- Keeps a battery in place on the flat floor of a small robot vehicle.
- Datum: centre of the floor; x across the vehicle, y along it.
- Battery: 186 mm in x, 76 mm in y, 70 mm high, 2.2 kg, in a soft shrink sleeve. It rests on foam. Plugs leave its long sides from 52 mm above its underside.
- The floor has M4 threads at (±104, ±20). Hold-down straps stand on this part and share those screws.
- Side walls at x = ±112; circuit boards from y = -46, switchgear from y = 48.
- When the empty, 25 kg vehicle meets a kerb with 1,000 N, it slows at 40 m/s² and the battery pushes lengthwise with 88 N.
- Dry, some dust. 100 a year.

Straps hold the battery down; what is left for the tray is the lengthwise push. A plain channel does that: one strip of 2 mm 5052 with two bends, laser-cut and folded, and tumbled so that no edge can cut the sleeve.

The sides are 78 mm apart inside, 1 mm clear of the battery each way, and 82 mm outside, which stays clear of boards and switchgear. They rise 25 mm. That catches the battery's lower third and leaves the plugs free. With the whole 88 N at the top edge over 186 mm, 88 × 23 / 124 mm³ = 16 MPa.

The channel is 220 mm long, so the strap feet stand on it fully, with 2 mm left to each wall. The ends are open, since the straps' legs close them. Four 4.5 mm holes match the floor's threads. The inside bends are 2 mm, within reach of an ordinary press brake.

The part in build123d (millimetres):

```python
"""Battery tray."""

from build123d import *

BATTERY = (186, 76, 70)  # 10S4P
TRAY_T = 2
TRAY_L = 220
TRAY_H = 25
STRAP_Y = 20
STRAP_SCREW_X = 104
CLEAR = {3: 3.4, 4: 4.5, 5: 5.5, 6: 6.6}
SIDES = (-1, 1)


def outline(corners, plane=Plane.XY):
    """A sketch through corners; a third number rounds that corner or, if negative, chamfers it."""
    with BuildSketch(plane) as sketch:
        Polygon(*[c[:2] for c in corners], align=None)
        for x, y, size in (c for c in corners if len(c) == 3):
            corner = sketch.vertices().sort_by_distance((x, y, 0))[0]
            fillet(corner, size) if size > 0 else chamfer(corner, -size)
    return sketch.sketch


def both_sides(half):
    """The corners of the right half, and their mirror image."""
    return [*half, *[(-x, *rest) for x, *rest in reversed(half)]]


STRAP_SCREWS = [(sx * STRAP_SCREW_X, sy * STRAP_Y) for sx in SIDES for sy in SIDES]
TRAY_IN = BATTERY[1] / 2 + 1

half = [(TRAY_IN + TRAY_T, 0, 2 * TRAY_T), (TRAY_IN + TRAY_T, TRAY_H), (TRAY_IN, TRAY_H), (TRAY_IN, TRAY_T, TRAY_T)]
with BuildPart() as tray:
    extrude(outline(both_sides(half), Plane.YZ), amount=TRAY_L / 2, both=True)
    with Locations(*STRAP_SCREWS):
        Hole(CLEAR[4] / 2)

result = tray.part
```
